Close the front of a small flooded underwater motor, so that water flows smoothly onto it and debris stays off the turning shaft.

Datum: z along the shaft, toward the front. The motor's hub ends in a rim at z = 35, 40 mm outside and 35 mm inside. Within it, flush with the rim, stand two bosses 8 mm across at y = ±14, with 2.3 mm pilot holes for 2.9 mm screws. A collar 10 mm across spins up to z = 41, and the 4 mm shaft ends at z = 42. A 6 mm cable comes up at x = 10.5 and must leave sideways, toward +x.

Water has to reach the shaft's front bearing, which it lubricates. The piece comes off with a screwdriver for service. It works in fresh water and takes knocks from twigs. Quantity: twenty a year.

The cone continues the hub's 40 mm outside for 3 mm and then curves to a blunt tip at z = 60. It is hollow, with 4.5 mm of wall at the rim, enough for knocks, and clears the end of the shaft by 14.5 mm.

PA12 powder printing makes the hollow with its bosses in one piece, without supports.

A thin pilot ring reaches 1.5 mm into the hub with 0.2 mm of play and centres the cone. Two 9 mm gaps in the ring fit over the hub's bosses, so the cone goes on only in line with its screws. Those sit in deep holes with their heads at z = 41.5, below the outer surface. A 13 mm screw then has 6.5 mm in the cone and 6.5 mm in the hub.

On the +x side a notch 7.5 mm wide lets out the cable, and its spare width lets in water.

The model, in build123d:

```python
"""Nose cone."""

import math
from build123d import *

ON_BASE = (Align.CENTER, Align.CENTER, Align.MIN)
M3_CLEAR = 3.4
HUB_R, HUB_WALL = 20, 2.5
BASE_Z = (21, 35)
NOSE_TIP, NOSE_SCREW_Y, NOSE_SCREW_Z = 60, 14, 41.5
MOTOR_CABLE_D = 6


def cone_body(radius, start, shoulder, tip, slope):
    """A round body from z = start, straight to the shoulder, and from there curved to its tip, where it has that slope."""
    way = math.copysign(1, tip - start)
    with BuildPart() as body:
        with BuildSketch(Plane.XZ):
            with BuildLine():
                Polyline((0, tip), (0, start), (radius, start), (radius, shoulder))
                Spline((radius, shoulder), (0, tip), tangents=((0, way), (-1, way * slope)))
            make_face()
        revolve(axis=Axis.Z)
    return body.part


rim, room = BASE_Z[1], HUB_R - HUB_WALL
outside = cone_body(HUB_R, rim, rim + 3, NOSE_TIP, 0.4)
with BuildPart() as nose:
    add(outside)
    add(cone_body(room - 2, rim - 1, rim + 3, NOSE_TIP - 3.5, 0.4), mode=Mode.SUBTRACT)
    with Locations((0, 0, rim)), GridLocations(0, 2 * NOSE_SCREW_Y, 1, 2):
        Cylinder(4.8, NOSE_TIP - rim, align=ON_BASE)
    add(outside, mode=Mode.INTERSECT)
    with BuildSketch(Plane.XY.offset(rim)):  # the pilot, which the bosses of the base clock
        Circle(room - 0.2)
        Circle(room - 2, mode=Mode.SUBTRACT)
        with GridLocations(0, 2 * NOSE_SCREW_Y, 1, 2):
            Rectangle(9, 9, mode=Mode.SUBTRACT)
    extrude(amount=-1.5)
    with Locations((0, 0, NOSE_SCREW_Z)), GridLocations(0, 2 * NOSE_SCREW_Y, 1, 2):
        Cylinder(3.1, NOSE_TIP, align=ON_BASE, mode=Mode.SUBTRACT)
        Hole(M3_CLEAR / 2)
    with BuildSketch(Plane.YZ), Locations((0, rim)):  # the cable's notch
        SlotCenterToCenter(19, MOTOR_CABLE_D + 1.5, rotation=90)
    extrude(amount=HUB_R, mode=Mode.SUBTRACT)

result = nose.part
```
